Three black sheets form a band across the front of a printer's cabinet. This is the right-hand one, round the operating console. Datum: seam of the panels behind it, lower edge of the band, and those panels' outer face.
- The middle sheet ends at x -2 mm. The band ends at x 627 and z 777.
- The panel behind is flat up to x 680. It has 10 mm holes for fixings at x 70 and 570, z 30 and 760.
- The computer's bezel, 375 x 291 mm, lies on that panel, with its middle at x 332, z 572.
- Six buttons with 22 mm necks: z 350, x 172 to 492 at 64 mm pitch. Emergency stop, the same neck: x 81, z 620.
- A keyboard flap, x 134 to 530 and z 102 to 268, stands 2 mm proud of the panel and should end flush.
- No fixing may show.
- One per machine; 40 machines a year.

The keyboard flap stands 2 mm proud of the panel, so a 2 mm sheet brings the face flush with it. The panel behind keeps the fascia flat, and it needs no folds: it is a plain rectangle of 628 x 777 mm in DC01, laser-cut and powder coated black. A gap of 1 mm remains to the middle sheet.

Since no fixing may show, the sheet has no screw holes. Four M6 studs are welded to its back, at the panel's holes, and masked for coating.

The computer's opening is 378 x 294 mm. It clears the bezel by 1.5 mm all round, so the bezel lies on the panel itself and the fascia can't tilt it. Buttons and emergency stop pass through 22.3 mm holes and clamp both sheets together, with their rims over the cut edges. Round the flap, 2 mm is free at the sides and top, and 4 mm below.

The model, in CadQuery:

```python
"""Console fascia.

x runs from the cabinet's middle and z from the floor: the brief's datum lies at x 570, z 1580.
The sheet's back is on y = 0, its face on y = -2.
"""

import cadquery as cq

SEAM_R = 570
SHEET, GAP = 2, 4
WAIST_Z = (1530, 1580)
FASCIA_HALF, FASCIA_TOP = 1197, 2357
CONSOLE_X = 902
SCREEN_Z = 2152
BEZEL = (375, 291)
BUTTON_Z, BUTTON_PITCH, DEVICE_HOLE = 1930, 64, 22.3  # IEC 60947-5 holes
STOP_AT = (651, 2200)
FLAP_HALF = 198
FLAP_Z = (1682, 1848)

FASCIA_X = (SEAM_R - GAP / 4, FASCIA_HALF)
FASCIA_Z = (WAIST_Z[1], FASCIA_TOP)
BUTTONS_AT = [(CONSOLE_X + (k - 2.5) * BUTTON_PITCH, BUTTON_Z) for k in range(6)]
FLAP_OPENING = (
    (CONSOLE_X - FLAP_HALF - GAP / 2, CONSOLE_X + FLAP_HALF + GAP / 2),
    (FLAP_Z[0] - GAP, FLAP_Z[1] + GAP / 2),
)

screen = (
    cq.Workplane("XZ")
    .moveTo(CONSOLE_X, SCREEN_Z)
    .rect(BEZEL[0] + 3, BEZEL[1] + 3)
    .extrude(SHEET)
    .edges("|Y")
    .fillet(2)
)

fascia = (
    cq.Workplane("XZ")
    .moveTo(FASCIA_X[0], FASCIA_Z[0])
    .rect(FASCIA_X[1] - FASCIA_X[0], FASCIA_Z[1] - FASCIA_Z[0], centered=False)
    .extrude(SHEET)
    .pushPoints([*BUTTONS_AT, STOP_AT])
    .circle(DEVICE_HOLE / 2)
    .cutBlind(SHEET)
    .moveTo(FLAP_OPENING[0][0], FLAP_OPENING[1][0])
    .rect(
        FLAP_OPENING[0][1] - FLAP_OPENING[0][0],
        FLAP_OPENING[1][1] - FLAP_OPENING[1][0],
        centered=False,
    )
    .cutBlind(SHEET)
    .cut(screen)
)

result = fascia
```
